This shaft joins a servo's last gear to its arm, and also ends the travel. Heights in mm start at the lower end of the gear's socket.

- Gear: 12-tooth socket for 8.0 mm tips, 0 to 3.9; above it a seat 9.6 across and 0.7 deep.
- Sensor key: enters from below, 5 across with a flat 2 from the axis, 2.4 long. The flat points the same way as the shaft's stop.
- Upper bearing: 6 × 12 × 3, from 8.55. It slips on and must keep the shaft in.
- Case top at 12.5; above it a standard 25-tooth spline, 5.98 across, up to 16.5, with M3 thread.
- Two fixed stop blocks, 180° apart, 6.0 to 8.8 from the axis, from 5.0 up. Their faces lie 1.2 behind the axis, seen from mid travel.
- A wheel's rim passes 3.7 from the axis between 5.0 and 8.2, opposite mid travel.

Stall is 2.78 N·m, also against the stops. 20,000 yearly.

The 25-tooth spline is finer than our hobs cut, and the stop needs an arm on one side. Metal injection moulding forms both in one piece of 42CrMo4. The bearing journal and the tips of both stub and spline are ground, and the thread is tapped. As sintered, the spline's 5.98 mm can come out 0.03 mm larger, too big for the 6 mm bearing that slips over it. Its tips must therefore be moulded with 0.05 mm of stock a side, which the program's blank doesn't yet add.

From below come the toothed stub, a 9 mm collar that seats on the gear, a 6.8 mm hub, the 5.99 mm journal and the spline. The hub clears the passing wheel by about 0.25 mm. Its shoulder stops 0.15 mm under the bearing, which keeps the shaft in without being clamped.

The stop finger reaches 8.2 mm from the axis and is 3 mm high. It meets a block about 7.1 mm out with 2.78 / 0.0071 = 390 N. It widens from 2.4 mm at the tip toward 5.2 mm at the axis, and at the hub it bends at about 225 MPa.

A 3.6 mm hollow above the key's socket evens out the thick lower half for sintering.

The part in CadQuery (millimetres):

```python
"""Output shaft."""

import math
import cadquery as cq

SEAT_DRAFT = 0.6
LEAD_IN = 0.3
OUTPUT_SPLINE = dict(teeth=25, d=5.98, root_d=5.3, land=0.2, flank=25)  # standard 25T servo spline
HUB_SPLINE = dict(teeth=12, d=8, root_d=6.9, land=0.8, flank=15)  # between the output shaft and its gear
SHAFT_STUB = dict(d=HUB_SPLINE["d"], length=3.9)
GEAR_EDGE = 0.1
BEARING_BORE = 6  # the upper bearing, an open MR126, static rating 295 N; a stall with the load at the arm's outermost hole puts 300 N on it
JOURNAL_D = BEARING_BORE - 0.01
SHAFT_COLLAR_D = 9
SHAFT_COLLAR_T = 0.75
HUB_D, HUB_H, JOURNAL_L, SPLINE_L = 6.8, 3.75, 4.3, 3.8
SHAFT_L = SHAFT_STUB["length"] + SHAFT_COLLAR_T + HUB_H + JOURNAL_L + SPLINE_L
SHAFT_THREAD, SHAFT_PITCH, SHAFT_TAPPED, SHAFT_HOLLOW_D, SHAFT_HOLLOW_L = 3, 0.5, 7, 3.6, 7
FINGER_L = 8.2
FINGER_H = 3
FINGER_W = 2.4
FINGER_ROOT_W = 5.2
FINGER_TIP_L = 2.3
KEY_D = 5
KEY_FLAT = 2
KEY_T = 2.4


def polar(r, angle):
    return r * math.cos(angle), r * math.sin(angle)


def section(points):
    """Half the section of a round piece, from (radius, height) corners."""
    return cq.Workplane("XZ").polyline(points).close()


def all_round(flank, count):
    """Corners of a toothed outline, from one flank's (radius, half angle) going outward."""
    one = [(r, -a) for r, a in flank] + flank[::-1]
    return [polar(r, a + 2 * math.pi * k / count) for k in range(count) for r, a in one]


def spline(form, inner_d, outer_d, play=0.0):
    """A straight-sided spline between two diameters, with play on each flank."""
    slant = math.tan(math.radians(form["flank"]))
    return all_round([(d / 2, (form["land"] + (form["d"] - d) * slant + 2 * play) / d) for d in (inner_d, outer_d)], form["teeth"])


def flatted(d, flat):
    """A circle with one flat, that far from its centre toward +x."""
    y = math.sqrt((d / 2) ** 2 - flat ** 2)
    return cq.Workplane("XY").moveTo(flat, y).threePointArc((-d / 2, 0), (flat, -y)).close()


def output_shaft_blank(stock):
    """Stub, collar, stop finger, hub, journal and spline as moulded, with stock on the stub's tips and on the journal."""
    stub, journal, tip, hub = SHAFT_STUB["d"] / 2 + stock, JOURNAL_D / 2 + stock, OUTPUT_SPLINE["d"] / 2, HUB_D / 2
    stub_l = SHAFT_STUB["length"]
    finger_z = stub_l + SHAFT_COLLAR_T
    journal_z, spline_z = finger_z + HUB_H, SHAFT_L - SPLINE_L
    taper = math.tan(math.radians(SEAT_DRAFT))
    stub_teeth = (
        section([(0, 0), (stub - LEAD_IN, 0), (stub, LEAD_IN), (stub, stub_l), (0, stub_l)])
        .revolve(360, (0, 0, 0), (0, 1, 0))
        .intersect(
            cq.Workplane("XY")
            .polyline(spline(HUB_SPLINE, HUB_SPLINE["root_d"], 2 * stub + LEAD_IN))
            .close()
            .extrude(stub_l)
        )
    )
    arm_teeth = (
        section([(0, spline_z), (tip, spline_z), (tip, SHAFT_L - LEAD_IN), (tip - LEAD_IN, SHAFT_L), (0, SHAFT_L)])
        .revolve(360, (0, 0, 0), (0, 1, 0))
        .intersect(
            cq.Workplane("XY")
            .polyline(spline(OUTPUT_SPLINE, OUTPUT_SPLINE["root_d"], OUTPUT_SPLINE["d"] + GEAR_EDGE))
            .close()
            .extrude(SHAFT_L)
        )
    )
    finger = (
        cq.Workplane("XY", origin=(0, 0, finger_z))
        .polyline([(0, -FINGER_ROOT_W / 2), (FINGER_L - FINGER_TIP_L, -FINGER_W / 2), (FINGER_L, -FINGER_W / 2),
                   (FINGER_L, FINGER_W / 2), (FINGER_L - FINGER_TIP_L, FINGER_W / 2), (0, FINGER_ROOT_W / 2)])
        .close()
        .extrude(FINGER_H)
    )
    shaft = (
        section([(0, stub_l), (SHAFT_COLLAR_D / 2, stub_l), (SHAFT_COLLAR_D / 2, finger_z), (hub + HUB_H * taper, finger_z),
                 (hub, journal_z), (journal, journal_z), (journal, spline_z), (0, spline_z)])
        .revolve(360, (0, 0, 0), (0, 1, 0))
        .union(stub_teeth)
        .union(arm_teeth)
        .union(finger)
    )
    # Socket of the sensor key, and the core above it
    core = cq.Solid.makeCone(SHAFT_HOLLOW_D / 2, SHAFT_HOLLOW_D / 2 - SHAFT_HOLLOW_L * taper, SHAFT_HOLLOW_L)
    return (
        shaft
        .cut(flatted(KEY_D, KEY_FLAT).extrude(KEY_T))
        .cut(flatted(KEY_D + LEAD_IN, KEY_FLAT + LEAD_IN / 2).extrude(LEAD_IN, taper=30))
        .cut(cq.Workplane(obj=core))
    )


# No hob here cuts so fine a spline, so the shaft is moulded in steel as a piece of its own, and brings the stop with it
shaft = (
    output_shaft_blank(0)
    .faces(">Z").workplane(origin=(0, 0, SHAFT_L))
    .hole(SHAFT_THREAD - SHAFT_PITCH)
    .faces(">Z").workplane(origin=(0, 0, SHAFT_L))
    .cskHole(SHAFT_THREAD, SHAFT_THREAD + 2 * GEAR_EDGE, 90, depth=SHAFT_TAPPED)
)

result = shaft
```
